Students must be able to reach a servo through the underside of a wing without disconnecting its linkage. The hatch opening is 80 mm along the chord and 120 mm across, with a 14 mm rim around it. Four M3 threads lie at ±47 mm along and ±67 mm across from its centre. The servo's axis is 10 mm ahead of that centre and about 16 mm inside the skin. Its 27 mm arm, up to 8.4 mm wide and 2 mm thick, stands out through the closure on the middle line and swings about 33° each way, with a pushrod running rearward outside. Air load is up to 140 Pa. The order is 12 a year.

I make the closure a flat plate of 1 mm plywood, laser-cut, 108 x 148 mm, so it rests on the whole rim. With 140 Pa on it the total load is about 2 N, and four screws in 3.4 mm holes are ample.

The linkage sets the only unusual feature. A closed slot would trap the arm and pushrod, so the slot is open at the rear edge. Once the screws are out, the cover slides off forward past them.

The slot is 14 mm wide, which leaves 6 mm on each side of the 2 mm arm. It starts 38 mm ahead of the centre, or 28 mm ahead of the servo's axis. The arm's tip swings 27 x sin 33° = 15 mm, so it stays well clear. The slot's front corners are rounded to 3 mm.

The part in FreeCAD (millimetres):

```python
"""Servo cover."""

import FreeCAD as App
import Part
from FreeCAD import Vector

SIDES = (1, -1)  # either side of the centre, along and across
CLEAR = {3: 3.4, 4: 4.5, 5: 5.5}  # clearance holes
SERVO_AT = (-580, -54)
BAY_X, BAY_SIZE, BAY_RIM, COVER_T, ARM_SLOT = -590, (80, 120), 14, 1, (56, 14)  # a cover under each servo
BAY_SCREWS = [(i * (BAY_SIZE[0] + BAY_RIM) / 2, j * (BAY_SIZE[1] + BAY_RIM) / 2) for i in SIDES for j in SIDES]


def rounded_plate(x, length, width, radius):
    """A plate from x on, centred across and in height, with rounded corners."""
    plate = Part.makeBox(length, width, COVER_T, Vector(x, -width / 2, -COVER_T / 2))
    corners = [e for e in plate.Edges if abs(e.CenterOfMass.z) < COVER_T / 4 and e.BoundBox.ZLength > COVER_T / 2]
    return plate.makeFillet(radius, corners)


length, width = [size + 2 * BAY_RIM for size in BAY_SIZE]
cover = rounded_plate(-length / 2, length, width, 5)

# open to the rear, so that it comes off past the pushrod
slot = rounded_plate(BAY_X - SERVO_AT[0] - ARM_SLOT[0] / 2, 2 * ARM_SLOT[0], ARM_SLOT[1], 3)
cover = cover.cut(slot)

for x, y in BAY_SCREWS:
    cover = cover.cut(Part.makeCylinder(CLEAR[3] / 2, COVER_T + 2, Vector(x, y, -COVER_T / 2 - 1)))

result = cover
Part.show(result)
```
